A hinged cover on a test module must stay wherever the user leaves it, held by friction alone. This part is the hinge pin at one end of the cover. Distances are from the inner face of the module's side wall.

- An M5 screw comes through the wall and reaches 7.2 mm beyond it.
- Stacked on the pin from the wall: a nylon washer, 1.6 thick with a bore of 8.4; the cover's arm, 1.9 thick with a hole of 8.25; two disc springs, 8.2 x 16 x 0.6.
- The springs press with the wanted 300 N when the pair is 1.65 high.
- That force must not depend on how hard the screw is tightened.
- The cover's skin passes 8.8 mm from the axis.
- It may reach 20 mm in from the wall, and must be held with a spanner during fitting.
- Room air with paper dust, hand operation, 200 a year.

If friction came from the screw's tightness, every cover would feel different. I make the pin a shouldered nut whose barrel ends hard against the wall. The screw can then be fully tightened, and the barrel's length alone sets the spring height: 1.6 + 1.9 + 1.65 = 5.15 mm.

It is turned from 303 stainless, which cuts freely and needs only passivating. The barrel is 8 mm in diameter, which leaves 1.5 mm of wall around the M5 thread. The thread goes right through the 10.15 mm length, so the screw cannot bottom.

The head is 16 mm across, to back the full width of the springs, and 5 mm thick. It passes the cover's skin with 0.8 mm to spare. Two flats, 13 mm across and 3.5 mm long, take the spanner.

The outer rim of the spring bears on the head, so the edge on that side has a break of 0.1 mm at most. This leaves a flat 15.8 mm across, and the rim stands past it by 0.1 mm, about as much as its own edge is rounded. A 0.5 mm chamfer, as on the head's other edge, would leave only 15 mm, and the rim would overhang by 0.5 mm all round.

The part in CadQuery (millimetres):

```python
"""Pivot nut."""

import cadquery as cq

GAUGE_14 = 1.9
LEAD_IN = 0.5
RIM_BREAK = 0.1  # at most: the spring's outer rim bears beside this edge
SIDES = (-1, 1)
NYLON_WASHER, PIVOT = 1.6, 8
DISC_GAP = 1.65

SHOULDER = NYLON_WASHER + GAUGE_14 + DISC_GAP
PIVOT_NUT = [(0, 0), (PIVOT / 2 - 0.3, 0), (PIVOT / 2, 0.3), (PIVOT / 2, SHOULDER), (8 - RIM_BREAK, SHOULDER), (8, SHOULDER + RIM_BREAK),
             (8, SHOULDER + 5 - LEAD_IN), (8 - LEAD_IN, SHOULDER + 5), (0, SHOULDER + 5)]
PIVOT_NUT_FLATS = (13, 3.5)

flats = (
    cq.Workplane("XY", origin=(0, 0, SHOULDER + 5 - PIVOT_NUT_FLATS[1]))
    .pushPoints([(s * (PIVOT_NUT_FLATS[0] / 2 + 9) / 2, 0) for s in SIDES])
    .rect(9 - PIVOT_NUT_FLATS[0] / 2, 18)
    .extrude(PIVOT_NUT_FLATS[1])
)

result = (
    cq.Workplane("XZ")
    .polyline(PIVOT_NUT)
    .close()
    .revolve(360, (0, 0), (0, 1))
    .faces(">Z")
    .workplane(origin=(0, 0, 0))
    .hole(5)
    .cut(flats)
)
```
